The screen head of an indoor robot stands on a mast at the front of the body. Two like members, 62 mm to each side of the middle, form it.

Heights are from the top of the foot plate, distances from the body's axis:
- Each member stands on the foot plate and is joined to it for good.
- Its upper part leans back 38°. Call K the cross axis through the body's centre at 556 mm. A 162 mm long plate that carries the neck lies on the leaning front, its rear face 253 mm from K.
- A deck is screwed to the rear side at 516 mm, and a cover to the rear of the leaning part, 120 mm up the slope. Both seats lie 227 mm from the axis or K. M4 screws come from behind.
- Room: 223 to 267 mm from the axis or K.
- Load on each: 20 N fore and aft, 1,052 mm high.

300 a year.

Plates must lie flat on front and rear, so I use square tube, 25 x 25 x 2, in weldable S235. One bend of 38° about K joins an upright run of 556 mm to a leaning run of 160 mm, which backs nearly the whole neck plate. The centre line's radius is 240.5 mm, almost ten times the tube's width, so the walls keep their shape.

The tube fills 228 to 253 mm from K. Its front meets the neck plate. At the rear, 1 mm is left for the heads of blind rivet nuts, which bring the seats to 227 mm. A 2 mm wall is too thin to tap well for M4, so each screw gets such a nut in a 6 mm hole.

The deck steadies the tube at 516 mm. Above it, 20 N x 536 mm = 10.7 N m, which is about 10 MPa at the weakened section.

CAD program (CadQuery, mm):

```python
"""Mast tube. Square tube 25 x 2, bent about K.

z counts from the floor: the foot plate's top lies at z = 339, K at z = 895. The front is -y, and the tube is drawn in the middle, at x = 0.
"""

import math

import cadquery as cq

KNEE_Z, LEAN = 895, 38  # K's height, and how far the mast leans back
DECK_Z = 331
DECK_T = 3
MAST = 25
MAST_WALL = 2
MAST_CORNER = 3
MAST_N = 228
MAST_END = 160
MAST_FOOT = (156, 68, 5)
TIE_Z = 855
BACK_SCREW_S = 120
RIVET_HOLE = 6
DECK_TOP = DECK_Z + DECK_T

lean = math.radians(LEAN)
SLAB = cq.Plane(
    origin=(0, 0, KNEE_Z), xDir=(1, 0, 0), normal=(0, -math.cos(lean), math.sin(lean))
)  # the leaning part, from K: y runs up the slope, z out to the front

MAST_TUBE_Z = DECK_TOP + MAST_FOOT[2]

r = MAST_N + MAST / 2
bend_mid = (-r * math.cos(lean / 2), KNEE_Z + r * math.sin(lean / 2))
bend_end = (-r * math.cos(lean), KNEE_Z + r * math.sin(lean))
path = (
    cq.Workplane("YZ")
    .moveTo(-r, MAST_TUBE_Z)
    .lineTo(-r, KNEE_Z)
    .threePointArc(bend_mid, bend_end)
    .line(MAST_END * math.sin(lean), MAST_END * math.cos(lean))
    .wire()
)

core = MAST - 2 * MAST_CORNER  # the square between the corners' centres
foot = (0, -r, MAST_TUBE_Z)
bore = cq.Workplane("XY", origin=foot).rect(core, core).offset2D(MAST_CORNER - MAST_WALL).sweep(path)
tube = cq.Workplane("XY", origin=foot).rect(core, core).offset2D(MAST_CORNER).sweep(path).cut(bore)

# rivet nut holes, through the back wall only
tie_hole = cq.Workplane("XZ", origin=(0, -MAST_N, TIE_Z)).circle(RIVET_HOLE / 2).extrude(4, both=True)
back_hole = (
    cq.Workplane(SLAB)
    .workplane(offset=MAST_N)
    .center(0, BACK_SCREW_S)
    .circle(RIVET_HOLE / 2)
    .extrude(4, both=True)
)

result = tube.cut(tie_hole).cut(back_hole)
```
